Under a centrifuge rotor that runs at 14,000 rpm, one part has to carry the recognition magnets, hold the hub sleeve in place and provide metal for balancing.

Datum: the lower face of the sleeve's flange, heights upwards. The flange is 44 mm across and 1.5 mm thick, with a 0.4 mm chamfer on its lower edge; a 27.5 mm boss continues below it. The rotor's flat underside is at +1.5 mm. It has four M4 threads, 5.6 mm deep, on a 53 mm circle at 45, 135, 225 and 315 degrees. The flange must stay clamped up to 121 C.

The magnets are 6 x 6 mm, 1.4 g each, on the same circle at 0, 70, 180 and 250 degrees, lower ends at -5 mm. They must not escape. Balancing needs 15 g mm of correction in any direction. The bench on which the rotor stands is at -13.5 mm. Yearly need: 3,000.

A ring turned from 6061-T6 tube, 65 mm outside and 10.8 mm thick, does all three jobs at low mass. Its 42 mm bore passes the boss, and a 44.04 mm recess centres it on the flange. The recess is 1.3 mm deep against a 1.5 mm flange. The ring so stands 0.2 mm off the rotor, and the screws always clamp the flange.

Each magnet pulls outwards with 0.0014 x 1,466² x 0.0265 = 80 N. It bears on 2.85 mm of ring rather than on glue alone. The pockets open upwards, so the rotor covers them, with 4.5 mm of metal below.

Four more pockets, 1 mm deep, mark where to balance. Drilling one on to 9 mm removes 0.67 g at 26.5 mm, or 18 g mm. Counterbores 3.5 mm deep sink the M4 pan heads.

The part in FreeCAD (millimetres):

```python
"""Coding ring. Its lower face is at z = 0; the datum, the lower face of the sleeve's flange, is at z = 9.5."""

import FreeCAD as App
import Part
from FreeCAD import Vector

EDGE = 0.3
FLANGE_D, FLANGE_T = 44, 1.5  # the coding ring holds its edge to the rotor's underside, also when hot
RING_D, RING_BORE, RING_T = 65, 42, 10.8
RING_GAP = 0.2  # it stands clear of the rotor's underside, so that its screws always clamp the sleeve's flange
RECESS_D, RECESS_DEPTH = FLANGE_D + 0.04, FLANGE_T - RING_GAP
SCREWS, SCREW_R, SCREW_START = 4, 26.5, 45
CLEAR_D = 4.5
SINK_D = 8.5
SINK_DEPTH = 3.5
MAGNET_D, MAGNET_L, MAGNET_PLAY, MAGNET_ANGLES = 6, 6, 0.3, (0, 70, 180, 250)  # opposite pairs
POCKET_D = MAGNET_D + MAGNET_PLAY
TRIMS, TRIM_START, TRIM_DEPTH = 4, 22.5, 1  # balancing pockets: each takes off 18 g mm if drilled on to 9 deep


def drill(diameter, depth, z, angle):
    """A cylinder up from z, on the screw circle at the angle."""
    tool = Part.makeCylinder(diameter / 2, depth, Vector(SCREW_R, 0, z))
    return tool.rotated(Vector(0, 0, 0), Vector(0, 0, 1), angle)


ring = Part.makeCylinder(RING_D / 2, RING_T)
ring = ring.cut(Part.makeCylinder(RING_BORE / 2, RING_T))
ring = ring.cut(Part.makeCylinder(RECESS_D / 2, RECESS_DEPTH, Vector(0, 0, RING_T - RECESS_DEPTH)))

rims = [e for e in ring.Edges if min(abs(e.CenterOfMass.z), abs(e.CenterOfMass.z - RING_T)) < 1e-4]
ring = ring.makeChamfer(EDGE, rims)

holes = []
for i in range(SCREWS):
    angle = SCREW_START + i * 360 / SCREWS
    holes.append(drill(CLEAR_D, RING_T, 0, angle))
    holes.append(drill(SINK_D, SINK_DEPTH, 0, angle))
for angle in MAGNET_ANGLES:
    depth = MAGNET_L + MAGNET_PLAY
    holes.append(drill(POCKET_D, depth, RING_T - depth, angle))
for i in range(TRIMS):
    holes.append(drill(POCKET_D, TRIM_DEPTH, RING_T - TRIM_DEPTH, TRIM_START + i * 360 / TRIMS))

result = ring.cut(holes)
Part.show(result)
```
